Design the hanging point for a robot's data line. The line's grip has a 5 mm thick eye for an M6 bolt, and 150 m of line pull straight down on it with 300 N. The bolt lies level, fore and aft, 50 mm out from the side face of a horizontal aluminium tube, 25 x 25 x 2 mm, and at the tube's mid-height. It hangs outdoors in rain and wind. Thirty a year.

The load is small but sits 50 mm off a thin-walled tube: 300 N x 50 mm = 15 N m at the joint. I make the lug 25 mm high, the same as the tube, so that its weld reaches the tube's corners. A lower lug would pull on the middle of the 2 mm wall and bend it.

At 8 mm thick the section at the weld has 833 mm³, which gives 18 MPa; welded 6061 yields at about 110. The plate stands on edge to the load, so its height does the work.

The outer end is a half circle of 12.5 mm radius round the bolt, which leaves no corner to catch the line. The outline is laser-cut, and the 6.6 mm hole is drilled in a jig. The same alloy as the tube welds without trouble and needs no paint.

CAD program (build123d, mm):

```python
"""Tail lug. The bolt runs along z through the origin, y points up, and the tube's side face lies at x = -50."""

from build123d import *

CLEAR = {3: 3.4, 4: 4.5, 5: 5.5, 6: 6.6, 8: 9, 10: 11}
TAIL_W = 25
TAIL_LUG_REACH = 50
TAIL_LUG_T = 8


def punch(d, points):
    """Round holes in the sketch at hand."""
    with Locations(*points):
        Circle(d / 2, mode=Mode.SUBTRACT)


with BuildPart() as lug:
    with BuildSketch():
        Circle(TAIL_W / 2)
        Rectangle(TAIL_LUG_REACH, TAIL_W, align=(Align.MAX, Align.CENTER))
        punch(CLEAR[6], [(0, 0)])
    extrude(amount=TAIL_LUG_T)

result = lug.part
```
